In a 3D printer's filament feeder, this lever presses a roller against a toothed drive gear, and the user squeezes it to let the filament go. Positions count from the gear's axis and the underside of the feeder's base. The gear is 11 across. The lever turns on a 4.9 sleeve at x = −15.5, y = −15.5, with room from z = 4 to 18. The roller is a 623 bearing, 10 × 4 with an M3 screw and a 0.5 shim on top of its inner ring, at x = 0, y = −10.5, centred at z = 10. Filament of 1.75 runs along x at y = −6.3, z = 10, and crosses the lever. A spring, 27 long and 6 inside, pushes along x at y = 10.5, z = 11 from a seat at x = 12.5. The roller must press with 43 N. The lever opens by 14.5°, and filament must still pass straight. 10,000 a year.

The roller's force acts 15.5 from the pivot and the spring's 26, so the spring gives 43 × 15.5 / 26 = 26 N. A handle that runs on to y = 30 is 45.5 from the pivot and starts to open at about 15 N.

The shape is an L with a 10 mm boss round a 5 mm bore, 13.6 high, which leaves 0.2 of play above and below. The handle is 6 thick. The nose is cut away below z = 12.5 to make room for the bearing, and what is left holds its M3 thread.

Filament crosses the handle through a 4 mm hole. Opening moves its ends by up to 1 mm, and the hole leaves 1.1 on each side; a 6 mm mouth guides the tip in. An M3 thread opposite the spring takes a screw whose head centres it.

It is milled from 6061-T6 flat bar in two set-ups; the cross holes are drilled in a jig.

The part in build123d (millimetres):

```python
"""Feeder lever."""

import math
from build123d import *

DOWN = (0, 0, -1)
RIGHT = (1, 0, 0)
ON_BASE = (Align.CENTER, Align.CENTER, Align.MIN)
BEARING_623 = (3, 10, 4)
NEMA_HOLES = 31
FEED_W = 42
FEED_PLATE = 4
FEED_H = 18
FILAMENT_Y = -6.3
FILAMENT_Z = 10
LEVER_HOLE, LEVER_MOUTH = 4, 6  # the filament passes straight with the lever pressed home
GEAR_D = 11
PIVOT = (-NEMA_HOLES / 2, -NEMA_HOLES / 2)
PINCH = (0, -(GEAR_D + BEARING_623[1]) / 2)
LEVER_BOSS, LEVER_T, LEVER_END, LEVER_PLAY, LEVER_NOSE, LEVER_BORE = 10, 6, 30, 0.2, 7, 5
LEVER_STEP = FILAMENT_Z + BEARING_623[2] / 2 + 0.5
FEED_SPRING_Y = 10.5
FEED_SPRING_Z = 11


def seat(point, way, x=None):
    """A place whose z axis points along way."""
    return Plane(origin=point, z_dir=way, x_dir=x).location


def outline(*corners, mode=Mode.ADD):
    """Adds a polygon to the sketch; a third number is that corner's radius."""
    face = Face(Wire.make_polygon([corner[:2] for corner in corners]))
    for x, y, radius in (corner for corner in corners if len(corner) == 3):
        face = face.fillet_2d(radius, [min(face.vertices(), key=lambda v: math.hypot(v.X - x, v.Y - y))])
    add(face, mode=mode)


def block(xs, ys, zs, mode=Mode.ADD):
    with Locations((min(xs), min(ys), min(zs))):
        Box(*(abs(b - a) for a, b in (xs, ys, zs)), align=Align.MIN, mode=mode)


def drill(points, way, diameter, depth):
    with Locations(*(seat(point, way) for point in points)):
        Cylinder(diameter / 2, depth, align=ON_BASE, mode=Mode.SUBTRACT)


def cone(points, way, diameter, depth):
    """Drill points and countersinks, with the given diameter at the point."""
    with Locations(*(seat(point, way) for point in points)):
        Cone(diameter / 2, 0, depth, align=ON_BASE, mode=Mode.SUBTRACT)


LEVER_OUT = PIVOT[0] - LEVER_BOSS / 2
LEVER_IN = LEVER_OUT + LEVER_T
LEVER_PLAN = [(LEVER_OUT, LEVER_OUT, LEVER_BOSS / 2), (PIVOT[0] + 3, LEVER_OUT, 5), (LEVER_NOSE / 2, PINCH[1] - 5, 3), (LEVER_NOSE / 2, PINCH[1] + LEVER_NOSE / 2, 3),
              (LEVER_IN, PINCH[1] + LEVER_NOSE / 2, 3), (LEVER_IN, LEVER_END, 2), (LEVER_OUT, LEVER_END, 2)]
LEVER_CHEEK = PIVOT[0] + LEVER_BOSS / 2  # the nose is thinner from here on

bottom, top = FEED_PLATE + LEVER_PLAY, FEED_H - LEVER_PLAY
with BuildPart() as lever:
    with BuildSketch(Plane.XY.offset(bottom)):
        outline(*LEVER_PLAN)
    extrude(amount=top - bottom)
    block((LEVER_CHEEK, FEED_W / 2), (LEVER_OUT, 0), (bottom, LEVER_STEP), Mode.SUBTRACT)
    drill([(*PIVOT, top)], DOWN, LEVER_BORE, FEED_H)
    drill([(*PINCH, top)], DOWN, 3, FEED_H)
    drill([(LEVER_OUT, FILAMENT_Y, FILAMENT_Z)], RIGHT, LEVER_HOLE, LEVER_BOSS)
    cone([(LEVER_OUT, FILAMENT_Y, FILAMENT_Z)], RIGHT, LEVER_MOUTH, LEVER_MOUTH / 2)
    drill([(LEVER_OUT, FEED_SPRING_Y, FEED_SPRING_Z)], RIGHT, 3, LEVER_T)

result = lever.part
```
